Two 06B-1 roller chains move a carriage back and forth, one from each end. We need the piece that ties both to it.

Zero is the carriage's inner face, its mid-length, and the floor of a notch in its top. The carriage is 17 mm thick and the notch 44.2 mm long and 6 deep, with two M5 threads in its floor, 8.5 outward and 12 to each side of the middle. The chains' line runs 25 mm inward of the face and 4 above the notch's floor. Their connecting pins, 3.28 mm, lie 30 mm to each side of the middle, through a piece no wider than 8.5.

A steel bar passes below, 2 mm under the notch's floor. Pallet boards pass above, so stay within 9 mm of that floor. One chain pulls at a time, 1 kN and 1.9 at peak. 600 a year.

The chains lie 25 mm beside the carriage, so the lug is a flat T that reaches over to them. It is cut from 8 mm S355 and zinc plated. That thickness puts its middle on the chains' line and stays 1 mm under the height limit.

The crossbar is 8.5 mm wide and 68 long, with a 3.3 mm hole drilled sideways through each end. At a hole (8 - 3.3) x 8.5 = 40 mm² remains, so the peak pull gives 48 MPa.

The stem is 44 mm wide and sits in the notch with 0.1 mm to each side. The notch takes the pull, and two countersunk M5 screws hold the lug down and help to keep it from turning. At the carriage's face the offset bends the stem with about 18 MPa.

The model, in OpenSCAD:

```openscad
// Chain lug.

$fn = 96;

PLATE = 8;
BAR_X = 117;
BAR_T = 18;
BAR_OUT = BAR_X + BAR_T / 2;
GUIDE_STACK = 16;
CARRIAGE_X = BAR_OUT + GUIDE_STACK;
CARRIAGE_W = 17;
LINK_W = 8.5;
LINK_H = 8;
LINK_PIN = 3.3;
CHAIN_LUG_W = 44;
CHAIN_LUG_PIN_Y = 30;
CHAIN_LUG_SCREW_Y = 12;
SIDES = [1, -1];
SCREW = 5;
CLEAR = 5.5;
SINK = 2.24;  // ISO 10642 head over thread diameter
eps = 0.01;

// Points of an arc from angle a to angle b.
function arc(centre, r, a, b, steps = $fn / 4) =
    [for (i = [0:steps]) let (t = a + (b - a) * i / steps) centre + r * [cos(t), sin(t)]];

// Clearance hole for an ISO 10642 screw, down from its head's face at z = 0.
module countersink(depth) {
    sink = (SINK * SCREW - CLEAR) / 2;
    translate([0, 0, -depth - eps])
        cylinder(d = CLEAR, h = depth + 2 * eps);
    translate([0, 0, -sink])
        cylinder(r1 = CLEAR / 2, r2 = SINK * SCREW / 2 + eps, h = sink + eps);
}

// Reaches from the carriage into the chain's upper run; a connecting link goes
// through each end of its bar. x = 142 is the carriage's inner face.
module chain_lug() {
    inner = BAR_X - LINK_W / 2;
    outer = BAR_X + LINK_W / 2;
    end = CHAIN_LUG_PIN_Y + LINK_H / 2;
    tip = CARRIAGE_X + CARRIAGE_W - 1;
    half = concat(
        [[inner, end], [outer, end]],
        arc([outer + 2, CHAIN_LUG_W / 2 + 2], 2, 180, 270),
        arc([tip - 1, CHAIN_LUG_W / 2 - 1], 1, 90, 0)
    );

    difference() {
        linear_extrude(PLATE)
            polygon(concat(half, [for (i = [len(half) - 1:-1:0]) [half[i][0], -half[i][1]]]));

        for (s = SIDES) {
            translate([inner - eps, s * CHAIN_LUG_PIN_Y, PLATE / 2])
                rotate([0, 90, 0])
                    cylinder(d = LINK_PIN, h = LINK_W + 2 * eps);
            translate([CARRIAGE_X + CARRIAGE_W / 2, s * CHAIN_LUG_SCREW_Y, PLATE])
                countersink(PLATE);
        }
    }
}

chain_lug();
```
